Design the upper shell of the rear wheel unit under a toy car's floor. The datum is the middle of the unit on its seam with the lower shell, x rearward, z up. The floor tile lies at z = 12, with a 44 mm square window (corner radius 3 mm) overhead and magnets along its edges at x = 28.5 and y = ±28.5; three 3.5 x 12 mm rod magnets in this shell must pull on them and stay out of a child's reach. Under the middle of each, a finger of the lower shell reaches up to z = 7.1. Two wheel forks turn on upright 5 mm pins, 3.8 mm long, at y = ±56. Each fork's top face bears at z = 6.2 and carries two 45 degree dogs, fore and aft when the wheel is straight, 3.2 mm high, between radii of 4.5 and 7.8 mm; the forks must stop after a quarter turn outward. A pin pushes sideways with up to 58 N. At x = -30 a plug 15 mm wide and 8 mm high enters for 20 mm above the seam. Four 2.9 x 9.5 mm screws come from below, at x = ±12, y = ±19. We need 100,000 a year.

A hollow box, 60 x 62 mm with 2 mm walls, suits injection-moulded ABS, and a hollow ear on each side reaches out to the pivots. The sockets are 5.3 mm wide and 4.1 mm deep, so the pins turn freely and don't bottom. Two 45 degree blocks round each socket leave the dogs exactly 180 - 45 - 45 = 90 degrees.

The magnets lie in ribbed cradles under 1.1 mm of plastic. The cradles are open below, and the lower shell's fingers keep the magnets in. The side walls keep them 1.7 to 2.7 mm inboard of the floor's magnets, which costs some pull. Four lugs in the floor's window take the driving forces, so the magnets only have to hold the unit up.

The plug passes through the front wall and a bulkhead, which hold it at two places. Screw bosses hang 1 mm below the seam and locate the lower shell. A hump decorates each ear. Plain cores 3 mm deep would leave an uneven wall, from 1.1 mm over the outer core to 4.3 mm over the inner one and 7.3 mm beside it, and the hump would sink on a face that shows. So it is hollowed from below to a wall of about 2 mm, and up to 2.9 mm beside the sunk panel on its back. The socket and the stop blocks run up to that wall, since the mould's core can't reach over them, and have cores of their own. Where the inner block meets the socket, some 3.5 mm of plastic remains, so a faint mark may still show there.

The part in CadQuery (millimetres):

```python
"""Carrier top."""

import cadquery as cq
from math import radians, tan

DRAFT = 1
PLAY = 0.3
EDGE = 64
BAR = 10
WINDOW_CORNER = 3
MAGNET_D, MAGNET_L = 3.5, 12
POCKET_D, POCKET_L = MAGNET_D + 0.3, MAGNET_L + 0.5
WINDOW = EDGE - 2 * BAR
SEAM, DECK = 29, 41
HIGH = DECK - SEAM
LUG_D, LUG_H, LUG_AT = 5.6, 3, WINDOW / 2 - WINDOW_CORNER  # lugs in the corners of the floor's windows
SCREW_D, SCREW_L = 2.9, 9.5  # ST2.9 tapping screws
CARRIER_L, CARRIER_W, WALL = 60, 62, 2
PIVOT_Y, PIVOT_D, PIVOT_L = 56, 5, 4
EAR, EAR_Z = 10, 6.2
EAR_PLAN = [(-19, 0), (-19, 36.5), (-EAR, 42), (-EAR, PIVOT_Y + 4.5), (-4.5, PIVOT_Y + EAR), (4.5, PIVOT_Y + EAR), (EAR, PIVOT_Y + 4.5), (EAR, 0)]
WEB_PLAN = [(-18.8, 31.3), (-13.2, 31.3), (-13.2, 35.5), (-7.8, 41.8), (-6.6, 40.7), (-11.6, 34.9), (-11.6, 31.3), (EAR - 0.2, 31.3)]
FLUTE_AT = 23
FLUTE_W = 6
FLUTE_DEPTH = 0.9
GRIP_Y = 35.5
GRIP_PITCH = 2
GRIPS = 3
SCREW_X = 12
SCREW_Y = 19
SCREWS = [(x, y) for x in (-SCREW_X, SCREW_X) for y in (-SCREW_Y, SCREW_Y)]
HUMP_CORE = 5  # reaches past the top of the hump's hollow, 4.4 above the ceiling
LINK_W, LINK_H, LINK_PLAY = 15, 8, 0.2
LINK_L = CARRIER_L / 2 - SCREW_X + WALL
SWING = 90
STOP_IN = 4.5
STOP_OUT = 7.2
STOP_ARC = (180 - SWING) / 2
MAGNET_Z, CRADLE_RIB = HIGH - 1.1 - POCKET_D / 2, 1.2
CARRIER_SEATS = [
    cq.Location((0, 0, 0), (0, 0, 1), a) * cq.Location((0, WALL + 0.2 + POCKET_D / 2 - size / 2, MAGNET_Z))
    for a, size in ((0, CARRIER_W), (90, CARRIER_L), (180, CARRIER_W))
]


def both_sides(points):
    """An outline from its half on the side of +y."""
    return [(x, -y) for x, y in points if y] + [(x, y) for x, y in points if y][::-1]


def copies(solid, places):
    """Copies of a solid at several locations."""
    return cq.Workplane(obj=cq.Compound.makeCompound([solid.moved(place) for place in places]))


def cones(places, foot, bottom, top, height):
    """Upright cones, from the radius at the bottom to the radius at the top."""
    return copies(cq.Solid.makeCone(bottom, top, height), [cq.Location((x, y, foot)) for x, y in places])


def drafted(outlines, height, taper):
    """Prisms with sharp corners that narrow by the taper on their way up or down."""
    spread = -abs(height) * tan(radians(taper))
    solids = []
    for wire in outlines.vals():
        end = wire.offset2D(spread, "intersection")[0].moved(cq.Location((0, 0, height)))
        solids.append(cq.Solid.makeLoft([wire, end]))
    return cq.Workplane(obj=cq.Compound.makeCompound(solids))


def rounded(length, width, radius):
    return cq.Sketch().rect(length, width).vertices().fillet(radius)


def lugs():
    places = [(x, y) for x in (-LUG_AT, LUG_AT) for y in (-LUG_AT, LUG_AT)]
    bore = LUG_D / 2 - 1.3
    return cones(places, HIGH, LUG_D / 2, LUG_D / 2 - 0.2, LUG_H).cut(
        cq.Workplane(origin=(0, 0, HIGH)).pushPoints(places).circle(bore).extrude(LUG_H)
    )


def screw_bosses(places, foot, ceiling):
    """Bosses that hang from a ceiling, with pilot holes for the screws."""
    return cones(places, foot, SCREW_D + 0.1, SCREW_D + 0.3, ceiling - foot).cut(
        cones(places, foot, 0.4 * SCREW_D + 0.02, 0.4 * SCREW_D - 0.08, SCREW_L)
    )


def cradles(places, ceiling, reach):
    """Three ribs that hang from a ceiling round each magnet and reach toward the side wall."""
    x, y = POCKET_L / 2, POCKET_D / 2
    outline = (
        cq.Workplane(origin=(0, 0, ceiling - MAGNET_Z))
        .polyline([
            (-x - CRADLE_RIB, -reach), (-x, -reach), (-x, y), (x, y),
            (x, -reach), (x + CRADLE_RIB, -reach), (x + CRADLE_RIB, y + CRADLE_RIB), (-x - CRADLE_RIB, y + CRADLE_RIB),
        ])
        .close()
    )
    return copies(drafted(outline, MAGNET_Z - POCKET_D / 2 - ceiling, DRAFT / 2).val(), places)


def ear_plan(inset):
    outline = cq.Workplane().polyline(both_sides(EAR_PLAN)).close()
    if inset:
        outline = outline.offset2D(-inset, "intersection")
    return cq.Sketch().face(outline.val()).vertices().fillet(3 - inset)


def ear(inset, foot, height):
    return cq.Workplane(origin=(0, 0, foot)).placeSketch(ear_plan(inset)).extrude(height, taper=DRAFT)


def flutes():
    """Upright grooves beside the carrier's front corners."""
    sides = cq.Workplane().pushPoints([(-FLUTE_AT, -CARRIER_W / 2), (-FLUTE_AT, CARRIER_W / 2)]).rect(FLUTE_W, 2 * FLUTE_DEPTH)
    front = cq.Workplane().pushPoints([(-CARRIER_L / 2, -FLUTE_AT), (-CARRIER_L / 2, FLUTE_AT)]).rect(2 * FLUTE_DEPTH, FLUTE_W)
    return drafted(sides.add(front), HIGH, -DRAFT)


def carrier_half():
    """From the seam up: a hollow box with a hollow ear at each side, and a web under each ear."""
    ceiling = HIGH - WALL
    under = cq.Workplane(origin=(0, 0, ceiling))
    web = drafted(under.polyline(both_sides(WEB_PLAN)).close(), -ceiling, DRAFT / 2)
    cavity = cq.Workplane().placeSketch(rounded(CARRIER_L - 2 * WALL, CARRIER_W - 2 * WALL, 1)).extrude(ceiling, taper=DRAFT)
    # a bulkhead between the front screws holds the plug's tip
    bulkhead = drafted(
        cq.Workplane(origin=(-SCREW_X, 0, ceiling)).rect(1.5, 2 * SCREW_Y - SCREW_D - 1), -ceiling, DRAFT / 2
    )
    pivots = [(0, -PIVOT_Y), (0, PIVOT_Y)]
    notches = (
        cq.Workplane(origin=(0, 0, EAR_Z))
        .pushPoints([(0, -PIVOT_Y - EAR), (0, PIVOT_Y + EAR)])
        .box(2, 1.4, 2, centered=(True, True, False))
    )
    return (
        cq.Workplane()
        .placeSketch(rounded(CARRIER_L, CARRIER_W, 3))
        .extrude(HIGH, taper=DRAFT)
        .union(ear(0, EAR_Z, HIGH - EAR_Z))
        .faces(">Z")
        .edges()
        .fillet(0.8)
        .cut(ear(WALL, EAR_Z, ceiling - EAR_Z))
        .union(web)
        .cut(cavity)
        .union(bulkhead)
        # sockets of the forks' pivots
        .union(cones(pivots, EAR_Z, PIVOT_D / 2 + 1.6, PIVOT_D / 2 + 1.7, ceiling - EAR_Z))
        .cut(cones(pivots, EAR_Z, (PIVOT_D + PLAY) / 2 + 0.04, (PIVOT_D + PLAY) / 2, PIVOT_L + 0.1))
        .cut(notches)
    )


def hump(sides, inset, drop=0):
    """The body of a hump, from its half widths at three heights. The drop lowers its back and its foot."""
    foot = HIGH - drop
    section = [(y, x) for x, y in both_sides(sides)]
    return (
        cq.Workplane("YZ")
        .moveTo(PIVOT_Y + 7.5, foot)
        .threePointArc((PIVOT_Y, foot + 3.7), (PIVOT_Y - 7, foot + 5.3))
        .lineTo(PIVOT_Y - 13, foot)
        .close()
        .extrude(EAR, both=True)
        .intersect(cq.Workplane("XZ").polyline(section).close().extrude(2 * PIVOT_Y, both=True))
        .intersect(ear(inset, foot, 6))
    )


def fairing():
    """The hump on an upper ear, with a sunk panel on its back. Its foot stays inside the ear's round edge."""
    body = hump([(HIGH + 6, 3.4), (HIGH + 2, 4.8), (HIGH - 0.5, 8)], 1)
    panel = (
        cq.Workplane(origin=(0, PIVOT_Y, HIGH))
        .box(5, 11, 6, centered=(True, True, False))
        .cut(body.translate((0, 0, -0.7)))
    )
    return body.cut(panel)


def sector(inner, outer):
    """The plan of a dog or a block that stops a fork."""
    return both_sides([(r, r * tan(radians(STOP_ARC / 2))) for r in (inner, outer)])


def stop_blocks(ceiling, height):
    """The blocks, from the ceiling down to the forks or, by a positive height, up into the humps."""
    slope = tan(radians(DRAFT / 2))
    foot, top = sorted((ceiling, ceiling + height))
    outline = cq.Workplane(origin=(0, 0, ceiling)).polyline(sector(STOP_IN - 1, EAR - 1.3)).close()
    hole = cones([(STOP_OUT - 0.6, 0)], foot, 1 + (ceiling - foot) * slope, 1 - (top - ceiling) * slope, top - foot)
    block = drafted(outline, height, DRAFT / 2 if height < 0 else -DRAFT / 2).cut(hole)
    places = [
        cq.Location((0, side * PIVOT_Y, 0)) * cq.Location((0, 0, 0), (0, 0, 1), turn - side * STOP_ARC)
        for side in (1, -1)
        for turn in (0, 180)
    ]
    return copies(block.val(), places)


def hump_hollows(ceiling):
    """The room under the humps, about 2 mm inside their sides and sunk panels. The sockets and stop blocks stand in it, each with its own core."""
    room = hump([(HIGH + 6, 1.3), (HIGH + 0.8, 3.1), (ceiling, 6.7)], WALL + 0.3, WALL + 0.9)
    pivots = [(0, -PIVOT_Y), (0, PIVOT_Y)]
    sockets = cones(pivots, ceiling, PIVOT_D / 2 + 1.7, PIVOT_D / 2 + 1.8, HUMP_CORE).cut(
        cones(pivots, ceiling, PIVOT_D / 2, PIVOT_D / 2 - 0.1, HUMP_CORE)
    )
    return (
        room.union(room.rotate((0, 0, 0), (0, 0, 1), 180))
        .cut(sockets)
        .cut(stop_blocks(ceiling, HUMP_CORE))
    )


def link_slot():
    """The socket for the frame's plug, through the carrier's front wall and bulkhead."""
    return (
        cq.Workplane(origin=((LINK_L - CARRIER_L) / 2, 0, 0))
        .rect(LINK_L + 1, LINK_W + LINK_PLAY + 0.05)
        .extrude(LINK_H + LINK_PLAY, taper=DRAFT / 2)
    )


ceiling = HIGH - WALL
grips = (
    cq.Workplane(origin=(0, 0, HIGH))
    .pushPoints([(0, side * GRIP_Y + (i - (GRIPS - 1) / 2) * GRIP_PITCH) for side in (1, -1) for i in range(GRIPS)])
    .box(11, 1, 0.6, centered=(True, True, False))
)
pocket = cq.Solid.makeCylinder(POCKET_D / 2, POCKET_L, cq.Vector(-POCKET_L / 2, 0, 0), cq.Vector(1, 0, 0))

result = (
    carrier_half()
    .union(fairing())
    .union(fairing().rotate((0, 0, 0), (0, 0, 1), 180))
    .union(lugs())
    .union(cradles(CARRIER_SEATS, ceiling, POCKET_D / 2 + WALL / 2))
    .cut(flutes())
    .union(grips)
    .cut(hump_hollows(ceiling))
    .union(stop_blocks(ceiling, EAR_Z - ceiling))
    .cut(link_slot())
    .union(screw_bosses(SCREWS, -1, ceiling))
    .cut(copies(pocket, CARRIER_SEATS))
)
```
